Behind a slot at the rear of a mobile robot a 360 mm row of LEDs shines down, and this piece spreads its light evenly. It is carried by a removable hatch with a level ledge and three upright tabs, each 50 mm wide and 10 mm high, centred 45, 175 and 325 mm from the seam where a steel corner trim begins. The body's hem hangs 52 mm above the ledge, and the hatch with this piece must pull straight out below it. A laser scanner needs a free view from 430 mm beyond the seam. People may knock it with trolleys. Build 300 a year.

For 300 flat strips a year a mould is not worth its cost, so the piece is routed from translucent blue sheet. Polycarbonate takes a trolley's knock better than acrylic, and 3 mm is stiff enough between tabs 130 to 150 mm apart.

The strip is 417.5 mm long. It starts 0.5 mm from the seam and ends at 418 mm, short of the scanner's view. It stands on the ledge and is 49 mm high, which leaves 3 mm under the hem when the hatch is pulled out.

It is bonded to the three tabs. That leaves the face without holes or screw heads, which would show as dark spots against the light, and the strip comes away with the hatch. The tabs themselves still shade the foot of the face, each over 50 mm by 10 mm, so the light is not even there and the strip as drawn misses that need. An opaque film 12 mm high must be stuck along the whole foot of the front face: it hides the tabs and leaves an even lit band 37 mm high. The corners have a 1 mm radius.

The part in build123d (millimetres):

```python
"""Rear diffuser, seen from behind the robot: x runs along the strip, with the seam at x = -235; y is the height above the floor, with the ledge at y = 154; z points outward from the tabs."""

import math
from build123d import *

THIN, SHEET, THICK, PLATE = 2, 3, 4, 10  # steel stock; every bend has an inner radius of one thickness
CORNER_X, CORNER_Y = 285, 313
CORNER_LEG, SEAM = 50, 1
SEAM_X = CORNER_X - CORNER_LEG
WALL = 3
LEDGE_Z, SHELL_Z = 154, 323
SKIRT_SCREW_R = 20.5
CORNER_SCREW = 33
CAMERA_Z = 279
SIGNAL_R = 25
WAIST_R = 29
WAIST_SCREW_Z = 238
HATCH_TOP = 203
WAIST_END_X = 183
SCANNER_X, SCANNER_Y, SCANNER_Z, SCANNER_TOP = 300, -324, 157, 240
WHEEL_D = 200
WHEEL_W = 40
TRACK = 550
AXLE_Z = WHEEL_D / 2
CASTER_H = 155
ROCKER_Z = 186
ROCKER_HEAD = (42, 4)
ROCKER_PCD = 30
PIVOT_Y = 85
PIVOT_Z = 70
AXLE_D = 22
AXLE_PLAY = 0.05
PIVOT_BOSS_X = 81.5
PIVOT_GRUB = 38
ARM_X = 232
DRIVE_PCD = 122
WEIGHTS, WEIGHT_T, WEIGHT_BOLTS = 5, 8, [(-92, -20), (-92, 20)]
GEARBOX_PCD = 70
SPINDLE_FLANGE = 8
RING_T = 6
RING_PCD = 60
TUNNEL_Z = 28
WEB_X, WEB_SCREW_X, WEB_SCREW_Y = 80, 101, (-185, -60, 60, 185)
BULKHEAD_Y = 218
BULKHEAD_FOOT_Y = 278
BULKHEAD_FACE = BULKHEAD_Y + THICK
TOP_T = 6
TOP_Z = SHELL_Z - WALL
ROOF_Z = TOP_Z - TOP_T
TRAY_Z = 221
END_Z = 213
TRAY_SCREW_X = (160, 235)
TRAY_SCREW_Z = 248
TRAY_TOP = TRAY_Z + SHEET
END_TOP = END_Z + SHEET
CLEAT_X = sum(TRAY_SCREW_X) / 2
CLEAT_SCREW = (51, 200)
GUARD_Y = 152
GUARD_LAP = 16
GUARD_SCREW_Z = (262, 298)
RAIL_X, RAIL_Y = CORNER_X + WAIST_R - WALL, CORNER_Y + WAIST_R - WALL  # the faces that carry the diffusers
FRAME_Z = LEDGE_Z - WALL
FRAME_SCREW_X = 98
HANGER_X = 290
HANGER_Y = 140
HATCH_X, HATCH, LID_LAP = 205, (140, 300), 13
BOARD_TRAY_Z = 218
BOARD_T = 1.6
BOARD_HOLES = [(x, y) for x in (38, -38) for y in (-102, 0, 102)]
BOARD_Z = BOARD_TRAY_Z + 10
CONTACT_SCREW_Y = (-20, 20)
CHARGE_Y, CHARGE_BLOCK, CONTACT, CONTACT_X = -270, (130, 68, 5), (26, 64, 3), 27
TERMINAL_Y = 40
TERMINAL_Z = 34
CAMERA_Y = -333
BATTERY_FRONT = -96
STOP_PAD = (20, 3)
PAD_SQUEEZE = 0.5
SOCKET_Z = 135
LEVER_BACK = 262
DECK_R = 54
DECK_TOP = 408
DECK_Y = CORNER_Y + DECK_R
BEAM_SCREW_X = (225, 255)
BEAM_SCREW_Y = 195
PILLAR_X = 195
PILLAR_Y = 318
BEAM_TOP = DECK_TOP - THIN
BRIDGE_Y = 300
BRIDGE = (196, 40, 33)
PIN_X = -25
SOCKET_SCREW_Z = (17, 53)
POST_Z = DECK_TOP + SHEET
POST_X = 295
POST_Y = 300
TUBE_D = 28
FIRST_FRAME, SHELF_PITCH, SHELVES, GUARD_RISE, LOW_RAIL_Z, TOP_RAIL_Z = 660, 270, 4, 58, 518, 1754
FRAMES = [FIRST_FRAME + k * SHELF_PITCH for k in range(SHELVES)]
TEE_SCREW = 33
CORNER_SCREW_AT = 68
JOINT_SEAT = 12
SHELF = (616, 556, 8)
SHELF_RISE = 23
WASHER_T = 1.6
STAND_X = 151.5
STAND_W = 55
STAND_DEPTH = 35
STAND_BACK = -426
STAND_Y = STAND_BACK - STAND_DEPTH / 2
FOOT_Y = -DECK_Y - THICK
FOOT_BOLTS = [(-51.5, 368), (39.5, 387), (39.5, 343)]  # outward from the post's middle, and height
FACE_Y = -528.5
FACE_Z = 1041.5
FACE_LEAN = 20
FACE_W = 2 * (STAND_X + STAND_W / 2 + THIN)
FACE = Plane((0, FACE_Y, FACE_Z), (1, 0, 0), (0, -math.cos(math.radians(FACE_LEAN)), math.sin(math.radians(FACE_LEAN))))
FACE_SCREWS = (306, 168)
STRAP_T = 1
STAND_SCREW_Z = (945, 1080)
BACK_SCREW_Z = (965, 1060)
LUG = 11
UNITS = {
    "Motor controller": ((140, 130, 26), 2, (4, 2, 32, 72)),
    "Contactor": ((60, 46, 42), 1, (3, 1, 20, 0)),
    "Fuse block": ((126, 22, 26), 2, (6, 1, 20, 0)),
    "Charge relay": ((62, 56, 34), 1, (3, 2, 20, 32)),
    "Converter": ((110, 64, 30), 2, (2, 1, 72, 0)),
    "Computer": ((140, 110, 46), 2, (3, 2, 44, 72)),
    "Safety controller": ((130, 96, 42), 2, (6, 3, 20, 32)),
    "Router": ((58, 84, 24), 1, (2, 3, 28, 28)),
    "Speaker": ((66, 60, 34), 1, (1, 1, 0, 0)),
    "Deck coupler": ((84, 28, 16), 1, (4, 2, 20, 13)),
}
WAYS = {"+x": (1, 0, 0), "-x": (-1, 0, 0), "+y": (0, 1, 0), "-y": (0, -1, 0), "+z": (0, 0, 1), "-z": (0, 0, -1)}
HALF_TURN = Rot(0, 0, 180)
SIDES = (1, -1)  # left, right


def seat(x, y, z, way="+z"):
    """A place whose own z points that way; on a level axis its own y points up."""
    axis = Vector(WAYS[way])
    return Plane((x, y, z), Vector(1, 0, 0) if axis.Z else Vector(0, 0, 1).cross(axis), axis).location


def twice(*places):
    """These places, and the same half a turn round the robot."""
    return [*places, *(HALF_TURN * place for place in places)]


def within(outer, inner):
    return [a * b for a in outer for b in inner]


def lifted(places, by):
    return [place * Pos(0, 0, by) for place in places]


def grid(size, z=0, way="+z"):
    return [seat(i * size[0] / 2, j * size[1] / 2, z, way) for i in SIDES for j in SIDES]


def board_holes(z):
    return [Pos(x, y, z) for x, y in BOARD_HOLES]


def circle_of(count, diameter, z, start=0):
    return [Rot(0, 0, start + 360 * k / count) * Pos(diameter / 2, 0, z) for k in range(count)]


def corner_screws(r, z, hand=1):
    return [Pos(r, -hand * CORNER_SCREW, z), Pos(-CORNER_SCREW, hand * r, z)]


def round_corners(r, z):
    return [*within(PLAIN_CORNER_AT, corner_screws(r, z)), *within(SCANNER_CORNER_AT, corner_screws(r, z, -1))]


def unit_screws(name):
    (length, width, _), count, _ = UNITS[name]
    return [Pos(x, way * (width + LUG) / 2, SHEET) for way in SIDES for x in ([0] if count == 1 else [12 - length / 2, length / 2 - 12])]


PLAIN_CORNER_AT, SCANNER_CORNER_AT = twice(HALF_TURN * Pos(CORNER_X, CORNER_Y, 0)), twice(Pos(CORNER_X, -CORNER_Y, 0))
LENS_AT = [*PLAIN_CORNER_AT, *within(SCANNER_CORNER_AT, [Rot(0, 0, -90)])]


def axial(x, y=0, z=AXLE_Z):
    """A place on each side of the robot at axle height, looking outward."""
    return [seat(x, y, z, "+x"), seat(-x, y, z, "-x")]


def on_pivot(x, inward=False):
    return [place * Rot(0, 180 * inward, 0) for place in axial(x, PIVOT_Y, PIVOT_Z)]


GEARMOTOR_AT, SPINDLE_AT, WHEEL_AT = axial(ARM_X), axial(ARM_X + PLATE), axial(TRACK / 2 - WHEEL_W / 2)
ROCKER_PIN_AT, ROCKER_PIN_HOLES = seat(0, -BULKHEAD_FOOT_Y - THICK, ROCKER_Z, "-y"), circle_of(2, ROCKER_PCD, ROCKER_HEAD[1])
HANGER_AT = twice(Pos(HANGER_X, HANGER_Y, FRAME_Z), Pos(HANGER_X, -HANGER_Y, FRAME_Z))
PILLAR_AT = twice(Pos(PILLAR_X, PILLAR_Y, TOP_Z), Pos(-PILLAR_X, PILLAR_Y, TOP_Z))
SIGNAL_AT = within(LENS_AT, [Rot(0, 0, 45)])
LID_AT = [Pos(x, 0, TOP_Z) for x in (HATCH_X, 0, -HATCH_X)]
CONTACT_AT = [Pos(side * CONTACT_X, CHARGE_Y, TUNNEL_Z - CHARGE_BLOCK[2] - CONTACT[2]) for side in SIDES]
TERMINAL = seat(0, TERMINAL_Y, TERMINAL_Z, "+y")
TERMINAL_AT = within(CONTACT_AT, [TERMINAL])
PACK_STOP_Y, TUNNEL_FLOOR = BATTERY_FRONT - STOP_PAD[1] + PAD_SQUEEZE, TUNNEL_Z + THICK
UNIT_AT = {
    "Motor controller": [Pos(207, 113, TRAY_TOP)],
    "Contactor": [Pos(170, -58, TRAY_TOP), Pos(-170, -10, TRAY_TOP) * HALF_TURN],  # sockets: motor, controller, coil
    "Fuse block": [Pos(236, 10, TRAY_TOP)],
    "Charge relay": [Pos(254, -58, TRAY_TOP)],
    "Converter": [Pos(207, -150, TRAY_TOP)],
    "Computer": [Pos(-207, 120, TRAY_TOP)],
    "Safety controller": [Pos(-207, -134, TRAY_TOP)],
    "Router": [Pos(-258, -10, TRAY_TOP)],
    "Speaker": [Pos(130, -280, END_TOP)],
    "Deck coupler": twice(Pos(-28, -262, END_TOP)),
}
ANTENNA_AT = twice(Pos(-205, -262, END_TOP))
SCANNER_AT = twice(Pos(SCANNER_X, SCANNER_Y, SCANNER_Z))
CAMERA_AT = twice(seat(0, CAMERA_Y, CAMERA_Z, "-y"))
POSTS = [(POST_X, POST_Y, 0), (-POST_X, POST_Y, 90), (-POST_X, -POST_Y, 180), (POST_X, -POST_Y, 270)]  # each with the turn that points a corner piece outward
SOCKET_SLEEVE_AT = [Pos(x, y, POST_Z) * Rot(0, 0, 180 * (x > 0)) for x, y, _ in POSTS]
RAILS = [(POST_Y, LOW_RAIL_Z), *((end * POST_Y, z + GUARD_RISE) for z in FRAMES for end in SIDES)]
TEE_AT = [Pos(side * POST_X, y, z) * Rot(0, 0, 90 + 90 * side) for y, z in RAILS for side in SIDES]
ELBOW_AT = [Pos(side * POST_X, end * POST_Y, TOP_RAIL_Z) * Rot(0, 0, -90 * end) for side in SIDES for end in SIDES]
CORNER_JOINT_AT = [Pos(x, y, z) * Rot(0, 0, turn + 180) for z in FRAMES for x, y, turn in POSTS]
SHELF_TEE_AT = [Pos(side * POST_X, 0, z) * Rot(0, 0, 90 + 90 * side) * Rot(-90, 0, 0) for z in FRAMES for side in SIDES]
FACE_SCREW_AT = [*grid(FACE_SCREWS), *(Pos(side * (FACE_W / 2 - 5.5), 0, 0) for side in SIDES)]
FOOT_BOLT_AT = [seat(side * (STAND_X + x), FOOT_Y, z, "-y") for side in SIDES for x, z in FOOT_BOLTS]
GEARBOX_SCREWS = circle_of(4, GEARBOX_PCD, 0, 45)
DRIVE_SCREWS = circle_of(6, DRIVE_PCD, PLATE, 30)  # a key reaches them through the hub's windows
SCANNER_SCREWS = [Pos(x, y, SCANNER_TOP - SCANNER_Z) for x in (-16, 16) for y in (2, 26)]
CAMERA_SCREWS = [seat(side * 22.5, 0, 0, "-z") for side in SIDES]
PLUG_SCREWS = [seat(side * 18, LEVER_BACK - SHEET, SOCKET_Z, "+y") for side in SIDES]
ANTENNA_SCREWS = [Pos(side * 15, 0, SHEET) for side in SIDES]
TEE_CLAMP = seat(TEE_SCREW, JOINT_SEAT, 0, "+y")
CORNER_CLAMPS = [seat(CORNER_SCREW_AT, -JOINT_SEAT, 0, "-y"), seat(-JOINT_SEAT, CORNER_SCREW_AT, 0, "-x")]


def turned_over(places, by):
    """The far side of what is that thick under each place."""
    return [place * Pos(0, 0, -by) * Rot(180, 0, 0) for place in places]


FRAME_SCREWS = [Pos(side * FRAME_SCREW_X, y, CASTER_H) for side in SIDES for y in (294, 314)]
END_DIFFUSER_SCREWS, WAIST_CORNER_SCREWS = ([seat(x, -RAIL_Y - WALL, WAIST_SCREW_Z, "-y") for x in spots] for spots in ((-210, -40, 40, 165), (-275, -248)))
CAP, BUTTON, SUNK, GRUB, HEX = "ISO4762", "ISO7380", "ISO10642", "ISO4026", "ISO4017"
SCREWS = {  # standard, diameter, length, and where each head bears; all but those of covers and lids get medium threadlocker
    "Web screw": (CAP, 6, 12, twice(*(Pos(WEB_SCREW_X, y, CASTER_H + SHEET) for y in WEB_SCREW_Y))),
    "Bulkhead screw": (CAP, 6, 12, twice(*(seat(side * 105, BULKHEAD_FACE, z, "+y") for side in SIDES for z in (180, 288)))),
    "Bulkhead foot screw": (CAP, 6, 14, twice(*(Pos(side * FRAME_SCREW_X, y, CASTER_H + THICK) for side in SIDES for y in (242, 264)))),
    "Skirt frame screw": (CAP, 4, 8, FRAME_SCREWS),
    "Stop bracket screw": (CAP, 4, 12, lifted(within([HALF_TURN], FRAME_SCREWS), SHEET)),
    "Tray screw": (CAP, 5, 14, twice(*(seat(x, -BULKHEAD_FACE - SHEET, TRAY_SCREW_Z, "-y") for x in (*(-x for x in TRAY_SCREW_X), *TRAY_SCREW_X)))),
    "Cleat screw": (CAP, 5, 10, [seat(side * x, -CLEAT_SCREW[1], TRAY_Z - SHEET, "-z") for side in SIDES for x in (CLEAT_X - CLEAT_SCREW[0], CLEAT_X)]),  # the driver passes the caster
    "Guard screw": (BUTTON, 4, 6, [seat(RAIL_X + THIN, end * (GUARD_Y - GUARD_LAP / 2), z, "+x") for end in SIDES for z in GUARD_SCREW_Z]),
    "Hanger screw": (CAP, 4, 10, lifted(HANGER_AT, TRAY_TOP - FRAME_Z)),
    "Hanger foot screw": (CAP, 4, 10, turned_over(HANGER_AT, THICK)),
    "Board tray screw": (BUTTON, 4, 8, twice(*(seat(WEB_X + SHEET, y, 234, "+x") for y in (-90, 90)))),
    "Board screw": (BUTTON, 3, 6, board_holes(BOARD_Z + BOARD_T)),
    "Unit screw": (CAP, 3, 6, [*(p for name in UNITS for p in within(UNIT_AT[name], unit_screws(name))), *within(ANTENNA_AT, ANTENNA_SCREWS)]),
    "Bracket screw": (CAP, 5, 8, twice(*(Pos(x, -305, END_TOP + SHEET) for x in (-25, 25)))),
    "Scanner screw": (BUTTON, 5, 10, lifted(within(SCANNER_AT, SCANNER_SCREWS), SHEET)),
    "Camera screw": (CAP, 4, 8, lifted(within(CAMERA_AT, CAMERA_SCREWS), SHEET)),
    "Charge block screw": (SUNK, 4, 10, [seat(side * 54, CHARGE_Y, TUNNEL_Z - CHARGE_BLOCK[2], "-z") for side in SIDES]),
    "Contact screw": (SUNK, 4, 16, within(CONTACT_AT, [seat(0, y, 0, "-z") for y in CONTACT_SCREW_Y])),
    "Terminal screw": (CAP, 5, 12, turned_over(TERMINAL_AT, CONTACT[2])),
    "Pack stop screw": (CAP, 5, 8, [Pos(side * 30, PACK_STOP_Y - 24, TUNNEL_FLOOR + SHEET) for side in SIDES]),
    "Signal screw": (BUTTON, 4, 8, within(SIGNAL_AT, [seat(SIGNAL_R - 18, side * 18, ROOF_Z - SHEET, "-z") for side in SIDES])),
    "Axle screw": (GRUB, 6, 8, within(on_pivot(PIVOT_BOSS_X), [seat(0, (AXLE_PLAY - AXLE_D) / 2 - 8, PIVOT_GRUB, "-y")])),
    "Rocker screw": (CAP, 4, 8, within([ROCKER_PIN_AT], ROCKER_PIN_HOLES)),
    "Drive screw": (CAP, 6, 18, within(GEARMOTOR_AT, DRIVE_SCREWS)),
    "Gearbox screw": (SUNK, 6, 30, lifted(within(SPINDLE_AT, GEARBOX_SCREWS), SPINDLE_FLANGE)),
    "Wheel screw": (CAP, 5, 16, within(WHEEL_AT, circle_of(6, RING_PCD, WHEEL_W + RING_T))),
    "Weight screw": (CAP, 8, 50, [seat(side * (ARM_X - PLATE - WEIGHTS * WEIGHT_T), y, AXLE_Z + z, "-x" if side > 0 else "+x") for side in SIDES for y, z in WEIGHT_BOLTS]),
    "Plug screw": (CAP, 4, 12, lifted(PLUG_SCREWS, SHEET)),
    "Skirt screw": (BUTTON, 4, 8, round_corners(SKIRT_SCREW_R, LEDGE_Z)),
    "Diffuser screw": (BUTTON, 3, 6, [*twice(*(seat(RAIL_X + WALL, y, WAIST_SCREW_Z, "+x") for y in (-160, 20, 195)), *WAIST_CORNER_SCREWS), *END_DIFFUSER_SCREWS]),
    "Top plate screw": (SUNK, 6, 14, grid((2 * WEB_SCREW_X, 200), TOP_Z)),
    "Lid screw": (BUTTON, 4, 8, within(LID_AT, grid((HATCH[0] + LID_LAP, 240), THIN))),
    "Beam screw": (HEX, 6, 20, twice(*(Pos(side * x, BEAM_SCREW_Y, TOP_Z + SHEET) for side in SIDES for x in BEAM_SCREW_X))),  # a spanner reaches them through the deck's hatches
    "Pillar screw": (SUNK, 4, 12, lifted(PILLAR_AT, BEAM_TOP - TOP_Z)),
    "Pillar foot screw": (HEX, 4, 12, turned_over(PILLAR_AT, TOP_T)),  # and these behind the end panels
    "Bridge screw": (BUTTON, 3, 5, [seat(side * (BRIDGE[0] / 2 - 19), BRIDGE_Y, BEAM_TOP, "-z") for side in SIDES]),
    "Pin screw": (BUTTON, 6, 16, [seat(PIN_X, BRIDGE_Y, BEAM_TOP, "-z")]),
    "Socket screw": (GRUB, 5, 5, within(SOCKET_SLEEVE_AT, [seat(TUBE_D / 2 + 5, 0, z, "+x") for z in SOCKET_SCREW_Z])),
    "Tee screw": (CAP, 5, 30, within(TEE_AT, [TEE_CLAMP])),
    "Elbow screw": (CAP, 5, 25, within(ELBOW_AT, [TEE_CLAMP])),
    "Frame screw": (CAP, 5, 25, [*within(CORNER_JOINT_AT, CORNER_CLAMPS), *within(SHELF_TEE_AT, [TEE_CLAMP])]),
    "Shelf screw": (CAP, 6, 16, [Pos(side * POST_X, 0, z + SHELF_RISE + SHELF[2] + WASHER_T) for z in FRAMES for side in SIDES]),
    "Foot screw": (BUTTON, 6, 14, FOOT_BOLT_AT),

    "Console screw": (BUTTON, 4, 10, [seat(side * (FACE_W / 2 + STRAP_T), STAND_Y, z, "+x" if side > 0 else "-x") for side in SIDES for z in STAND_SCREW_Z]),
    "Back screw": (BUTTON, 4, 10, [seat(side * STAND_X, STAND_BACK + THIN, z, "+y") for side in SIDES for z in BACK_SCREW_Z]),
    "Face screw": (SUNK, 3, 8, within([FACE.location], FACE_SCREW_AT)),
}


def heads(name):
    return SCREWS[name][3]


def drill(places, d, depth=20):
    """Holes from each place down its own z."""
    with Locations(*places):
        Cylinder(d / 2, depth, align=(Align.CENTER, Align.CENTER, Align.MAX), mode=Mode.SUBTRACT)


def block(x, y, z, mode=Mode.ADD):
    """A box between two values on each axis."""
    with Locations((sum(x) / 2, sum(y) / 2, sum(z) / 2)):
        Box(*(abs(b - a) for a, b in (x, y, z)), mode=mode)


END_DIFFUSER_AT = twice(seat(0, -RAIL_Y, 0, "-y"))
start = SEAM / 2 - SEAM_X
end = WAIST_END_X
at = END_DIFFUSER_AT[1]
top = HATCH_TOP

with BuildPart() as strip:
    block((start, end), (LEDGE_Z, top), (0, WALL))
    fillet(strip.edges().filter_by(Axis.Z), 1)
    drill(within([at.inverse()], heads("Diffuser screw")), 4)  # these are the screws of the robot's other diffusers and corner trims; all lie above this strip, so it gets no holes

result = strip.part
```
